A toy robot's right shin is a hollow cover that bends with the leg but carries none of the robot's weight, and this is its inner half; sizes are in mm, back from the robot's centre, up from the floor, and inward from the leg's mid-plane, with the robot's centre plane 31 inward as the limit. It hinges on a thigh lug at (2, 97), whose face is 14.7 inward, and on a foot lug at (20, 33), whose face is 21.2 inward, each with a 5.2 hole, turning less than 10 degrees each way. The outer half, whose edge runs from 12 forward to 34 back at height 52, brings 4.1 spigots that end 4.6 inward at (-7.3, 49.5), (4.4, 76) and (25, 58), for 2 x 8 screws; two links 6 wide pass down the middle, with the motor's two 0.9 leads beside them, about 6 inward, and the yearly need is 200,000. A lip on the thigh, 11.6 to 10.2 forward and 8.6 to each side, dips into the shin's top down to height 87.6. The foot's top is at height 34.6; a window in it, 14.6 to 5.4 forward, up to 11.1 to each side and down to about 29, takes the shin's nose.

With two halves closing from opposite sides, the hinges can be moulded on. A 5 mm peg at the knee, 2.4 mm long, and one at the ankle, 2.3 mm long, enter the lugs as this half goes on. The three screws then keep them there, so nothing has to be sprung over a lug.

The knee peg stands on a cheek 14.9 mm inward, 0.2 mm clear of its lug, and the ankle peg on one 21.8 mm inward, 0.6 mm clear, so that 1.7 mm of it enters the lug. The ankle cheek reaches furthest inward, to 23.4 mm, which leaves 7.6 mm to the robot's centre plane. Shallow dishes in both caps thin the plastic behind the pegs.

The top is notched so that the links can swing through, with room for the leads and the thigh's lip, and the lower hem is cut away over the foot. I mould it in ABS with 1.6 mm walls, pulled inward. Only the knee cheek, 3.8 mm at its rim and 2.6 mm behind the peg, and the two solid pegs, 5 mm across, are much thicker, so they cool last and may sink. Before the mould is cut, the knee's dish must go from 1.2 to 2.2 mm deep, which leaves the cheek 1.6 mm thick under it, and a 2 mm hole must core each peg from its dish to 1.6 mm short of its tip, which leaves 1.5 mm round the hole. The knee cheek's rim stays 3.8 mm thick and may still sink a little, which would mar only its looks. The screw wells are on this side, where the other leg hides them.

The part in build123d (millimetres):

```python
"""Right shin inner."""

import functools
import math
from bisect import bisect
from itertools import accumulate
from build123d import *

BACK = (0, 1, 0)
INNER = (-1, 0, 0)
OUTER = (1, 0, 0)
UP = (0, 0, 1)
WALL = 1.6
DRAFT, RIB_DRAFT, SKIN_DRAFT = 1, 0.6, 1.5
SHUT_DRAFT = 3  # the edge of a notch, along which cavity and core shut on each other
FAR = 45  # beyond every shell
CLEAR_D = 2.3
SPIGOT_D = 4.1
SPIGOT_IN = 1.2
WELL_D, WELL_TUBE_D, WELL_FLOOR = 4.6, 7, 1.6
SEAT = 1.4  # a default; in this part boss and well meet at LEG_SEAT from the parting
KNEE = (2, 97)
ANKLE = (20, 33)
LEG_SEAT = 4.6
KNEE_CHEEK_R = 8.5
KNEE_CHEEK_IN = 14.9
KNEE_CHEEK_OUT = (18.7, 17.9)
LEG_PEG_D = 5
SHIN_TOP = 89.5
SHIN = ((33, -9, 31, 16, 16, 3), (42, -11, 33.5, 18.5, 18.3, 3), (52, -12, 34, 19.8, 19, 3), (64, -12.8, 31, 19.8, 18.8, 3), (76, -13.5, 24.5, 18.8, 17.6, 3.2),
        (SHIN_TOP, -14.8, 18.5, 17.6, 17, 3.7))
SHIN_HEM = ((-20, 41), (20, 36.2), (40, 38))
SHIN_NOSE = ((34.9, -13.2, 6, 10.3, 10.3, 2.6), (40, -13.2, 6, 10.2, 10.2, 2.6), (44, -12.4, 6, 8.5, 8.5, 2.4), (47.5, -9.5, 4, 5, 5, 2.2))
SHIN_NOSE_BACK = -7
KNEE_LIP_DEPTH = 8.6
SHIN_BLADE, SHIN_BLADE_RELIEF = ((1, 42, 0.5), (7, 41.5, 0.5), (17.5, 58, 25), (17, 76, 0.4), (10.5, 58, 25)), 1.3
SHIN_SCREWS = ((-7.3, 49.5), (4.4, 76), (25, 58))
ANKLE_CHEEK_D = 21.5
ANKLE_CHEEK_IN = 21.4
ANKLE_CHEEK_OUT = 23.4
sin, cos, tan = (lambda a, f=f: f(math.radians(a)) for f in (math.sin, math.cos, math.tan))


def spot(way, a, b, h=0):
    return Vector((0, a, b) if way[0] else (a, 0, b) if way[1] else (a, b, 0)) + Vector(way) * h


def post(way, at, d, h0, h1, draft=0):
    """A round post or hole, d across at h0, that widens toward h1 by its draft."""
    plane, length = Plane(spot(way, *at, h0), z_dir=Vector(way) * (h1 - h0)), abs(h1 - h0)
    return Solid.make_cone(d / 2, d / 2 + length * tan(draft), length, plane) if draft else Solid.make_cylinder(d / 2, length, plane)


def outline(way, corners, h=0, inset=0):
    """A closed wire through corners (a, b) or (a, b, radius), moved in by inset."""
    points = [Vector(c[0], c[1]) for c in corners]
    turn = math.copysign(1, sum(p.cross(q).Z for p, q in zip(points, points[1:] + points[:1])))
    runs = []
    for k, corner in enumerate(corners):
        into, out = (points[k] - points[k - 1]).normalized(), (points[(k + 1) % len(points)] - points[k]).normalized()
        bend = math.atan2(into.cross(out).Z, into.dot(out))
        left = Vector(-(into + out).Y, (into + out).X).normalized()
        tip = points[k] + left * (turn * inset / math.cos(bend / 2))
        if len(corner) > 2:
            r = max(corner[2] - inset * turn * math.copysign(1, bend), 0.2)
            leg = r * abs(math.tan(bend / 2))
            run = [tip - into * leg, tip + left * math.copysign(r / math.cos(bend / 2) - r, bend), tip + out * leg]
        else:
            run = [tip]
        runs.append([spot(way, p.X, p.Y, h) for p in run])
    edges = []
    for run, following in zip(runs, runs[1:] + runs[:1]):
        edges += [Edge.make_three_point_arc(*run)] if len(run) > 1 else []
        edges.append(Edge.make_line(run[-1], following[0]))
    return Wire(edges)


def slab(way, corners, h0, h1, draft=0, inset=0, edge=0):
    """An outline drawn from h0 to h1; it widens by its draft, and its far edge is rounded."""
    near = outline(way, corners, h0, inset)
    if draft:
        solid = Solid.make_loft([near, outline(way, corners, h1, inset - abs(h1 - h0) * tan(draft))], ruled=True)
    else:
        solid = Solid.extrude(Face(near), Vector(way) * (h1 - h0))
    return solid.fillet(edge, solid.faces().sort_by(Axis((0, 0, 0), Vector(way) * (h1 - h0)))[-1].edges()) if edge else solid


def box(a0, a1, b0, b1, r=0):
    return tuple((a, b, r) if r else (a, b) for a, b in ((a0, b0), (a1, b0), (a1, b1), (a0, b1)))


def turned(profile, at=(0, 0, 0), axis=UP):
    """A profile of corners (radius, height) turned about an axis."""
    solid = Solid.revolve(Face(outline(BACK, profile)), 360, Axis.Z)
    return solid.moved(Location(Plane(at, z_dir=axis)))


def below(inset):
    """Rooms reach a little past the parting, skins end on it."""
    return -0.3 if inset > 0 else 0


def halved(solid, way, inset=0):
    return solid.split(Plane(Vector(way) * below(inset), z_dir=way), Keep.TOP)


def smooth(xs, values):
    """A curve through the values that never overshoots them."""
    rates = [(v - u) / (b - a) for a, b, u, v in zip(xs, xs[1:], values, values[1:])]
    slopes = [rates[0], *(2 * p * q / (p + q) if p * q > 0 else 0 for p, q in zip(rates, rates[1:])), rates[-1]]

    def value(x):
        k = min(max(bisect(xs, x) - 1, 0), len(xs) - 2)
        h = xs[k + 1] - xs[k]
        t = min(max((x - xs[k]) / h, 0), 1)
        return (1 + 2 * t) * (1 - t) ** 2 * values[k] + t * (1 - t) ** 2 * h * slopes[k] + t * t * (3 - 2 * t) * values[k + 1] + t * t * (t - 1) * h * slopes[k + 1]
    return value


@functools.cache
def profile(rows, way, inset=0):
    """For a body of rows: its two edges on the parting, its depth along the way and its fullness, at any z."""
    rows = [r if len(r) == 6 else (r[0], -r[1], *r[1:]) for r in rows]
    zs = [r[0] for r in rows]
    low, high, deep, full = (smooth(zs, [sign * r[k] for r in rows]) for k, sign in ((1, -1), (2, 1), (4 if sum(way) > 0 else 3, 1), (5, 1)))
    inside = lambda f, z: (min if inset > 0 else max)(f(z + inset * sin(t)) - inset * cos(t) for t in range(-90, 91, 6))
    return lambda z: (-inside(low, z), inside(high, z), inside(deep, z), full(z))


@functools.cache
def hull(rows, way, inset=0, shut=(True, True), sections=18):
    """Half of a smooth body lofted along z, moved in by inset. Its sides and ends lean in from the parting. A room runs past an end that isn't shut."""
    shape, past = profile(rows, way, inset), 0.6
    z0, z1 = rows[0][0] + (inset if shut[0] else -abs(inset)), rows[-1][0] - (inset if shut[1] else -abs(inset))
    fine = [(z, *shape(z)) for z in (z0 + (z1 - z0) * k / 120 for k in range(121))]
    run = [0, *accumulate(math.hypot(q[0] - p[0], max(abs(v - u) for u, v in zip(p[1:4], q[1:4]))) for p, q in zip(fine, fine[1:]))]
    height, wires = smooth(run, [f[0] for f in fine]), []
    for k in range(sections):
        z = height(run[-1] * k / (sections - 1))
        a0, a1, deep, n = shape(z)
        half, tilt, points = (a1 - a0) / 2, tan(DRAFT) * (1 - 2 * k / (sections - 1)), []
        for t in range(0, 181, 10):
            r = (abs(cos(t)) ** n + abs(sin(t)) ** n) ** (-1 / n)
            h = (deep + past) * r * sin(t) - past
            points.append(spot(way, (a0 + a1) / 2 + (half - h * tan(SKIN_DRAFT)) * r * cos(t), z + tilt * h, h))
        ends = [spot(way, -tan(SKIN_DRAFT), s * tilt, s) * ((deep + past) * math.pi / 18) for s in (1, -1)]
        wires.append(Wire([Edge.make_spline(points, ends, parameters=list(range(19)), scale=False), Edge.make_line(points[-1], points[0])]))
    return halved(Solid.make_loft(wires), way, inset)


def raised(rows, way, height, *outlines):
    """Panels that stand proud of a body's skin."""
    return [s for corners in outlines for s in (hull(rows, way, -height) & slab(way, corners, -1, FAR, -RIB_DRAFT)).solids()]


def notch(way, corners, deep, inset=0):
    """An opening from the parting, whose outline holds at its deep end. Its edges lean, so that the mould shuts off on them."""
    return slab(way, corners, deep, -1, SHUT_DRAFT, inset)


def well_tubes(way, places, seat=SEAT):
    return [post(way, at, WELL_TUBE_D, seat - SPIGOT_IN, FAR, RIB_DRAFT) for at in places]


def wells(way, places, seat=SEAT):
    return [post(way, at, WELL_D, seat + WELL_FLOOR, FAR, RIB_DRAFT) for at in places]


def screw_holes(way, places, seat=SEAT, spigot=SPIGOT_D):
    """The screw's hole through a well's floor, and the socket for the other half's spigot."""
    holes = [(0, seat - SPIGOT_IN - 0.1), (spigot / 2 + 0.2, seat - SPIGOT_IN - 0.1), (spigot / 2 + 0.05, seat), (CLEAR_D / 2, seat),
             (CLEAR_D / 2, seat + WELL_FLOOR + 0.1), (0, seat + WELL_FLOOR + 0.1)]
    return [turned(holes, spot(way, *at), way) for at in places]


@functools.cache
def shin_form(way, inset=0):
    """Calf, nose and ankle cheek."""
    cheek = turned([(0, 10), (ANKLE_CHEEK_D / 2 - inset, 10), (ANKLE_CHEEK_D / 2 - 0.3 - inset, ANKLE_CHEEK_OUT - inset, 1.9 - inset), (0, ANKLE_CHEEK_OUT - inset)],
                   spot(way, *ANKLE), way)
    return hull(SHIN, way, inset, (False, True)).fuse(hull(SHIN_NOSE, way, inset, (False, True), 8), cheek)


def shin_notches(way):
    """All that lies under the hem, save the nose and the ankle cheek; and the way of the links through the top."""
    (y0, z0), middle, end = SHIN_HEM
    z = z0 + (middle[1] - z0) * (SHIN_NOSE_BACK - y0) / (middle[0] - y0)
    back, low = SHIN_NOSE_BACK + 0.5, SHIN_NOSE[0][0] - 1  # of the nose
    under = notch(way, ((y0, 15), (y0, low), (back, low), (back, z), middle, end, (end[0], 15)), ANKLE_CHEEK_IN, 0.25)
    return [under, notch(way, box(-12.6, 15.9, SHIN_TOP - 2.8, SHIN_TOP + 1), KNEE_LIP_DEPTH + 0.4),
            notch(way, box(KNEE[0] - KNEE_CHEEK_R - 0.15, KNEE[0] + KNEE_CHEEK_R + 0.15, SHIN_TOP - 2.8, SHIN_TOP + 1), KNEE_CHEEK_IN)]


def shin_front_hem(way):
    """Beside the nose the hem is cut from outside."""
    (y0, z0), middle, _ = SHIN_HEM
    return slab(way, ((y0, 25), (y0, z0), middle, (middle[0], 25)), 2, FAR,
                RIB_DRAFT).cut(hull(SHIN_NOSE, way, -0.2, (False, True), 8)) & slab(way, box(-30, SHIN_NOSE_BACK + 0.5, 20, 50), 0, FAR)


def knee_cheek(way, inset=0):
    """The cheek; with an inset, the room under it."""
    (y, z), r = KNEE, KNEE_CHEEK_R
    cheek = ((y - 6, z - 16, 4), (y + 6, z - 16, 4), (y + r, z - 6, 10), (y + r, z + r, r - 0.2), (y - r, z + r, r - 0.2), (y - r, z - 6, 10))
    if inset:
        return notch(way, box(y - r - 0.1, y + r + 0.1, SHIN_TOP - 1, z + r + 2), KNEE_CHEEK_IN)
    return slab(way, cheek, KNEE_CHEEK_IN, KNEE_CHEEK_OUT[way == OUTER], -4, edge=0.8)


def shin_shell(way, *inside):
    out = KNEE_CHEEK_OUT[way == OUTER]
    with BuildPart() as shell:
        add([shin_form(way), knee_cheek(way)])
        if way == OUTER:
            add(raised(SHIN, way, SHIN_BLADE_RELIEF, SHIN_BLADE))
        add(shin_form(way, WALL).cut(*inside), mode=Mode.SUBTRACT)
        add([*shin_notches(way), shin_front_hem(way)], mode=Mode.SUBTRACT)
        add([post(way, KNEE, LEG_PEG_D, KNEE_CHEEK_IN + 0.5, KNEE_CHEEK_IN - 2.4), post(way, ANKLE, LEG_PEG_D, ANKLE_CHEEK_OUT - 1, ANKLE_CHEEK_IN - 1.9)])
        add([post(way, KNEE, 11, out - 1.2, FAR, 20), post(way, ANKLE, 12, ANKLE_CHEEK_OUT - 0.5, FAR, 20)], mode=Mode.SUBTRACT)  # dished caps
    return shell.part


@functools.cache
def make_left_shin_inner():
    with BuildPart() as shell:
        add(shin_shell(INNER, *well_tubes(INNER, SHIN_SCREWS, LEG_SEAT)))
        add(wells(INNER, SHIN_SCREWS, LEG_SEAT) + screw_holes(INNER, SHIN_SCREWS, LEG_SEAT), mode=Mode.SUBTRACT)
    return shell.part


piece = make_left_shin_inner()

with BuildPart() as twin:
    add(piece.mirror(Plane.YZ))

result = twin.part
```
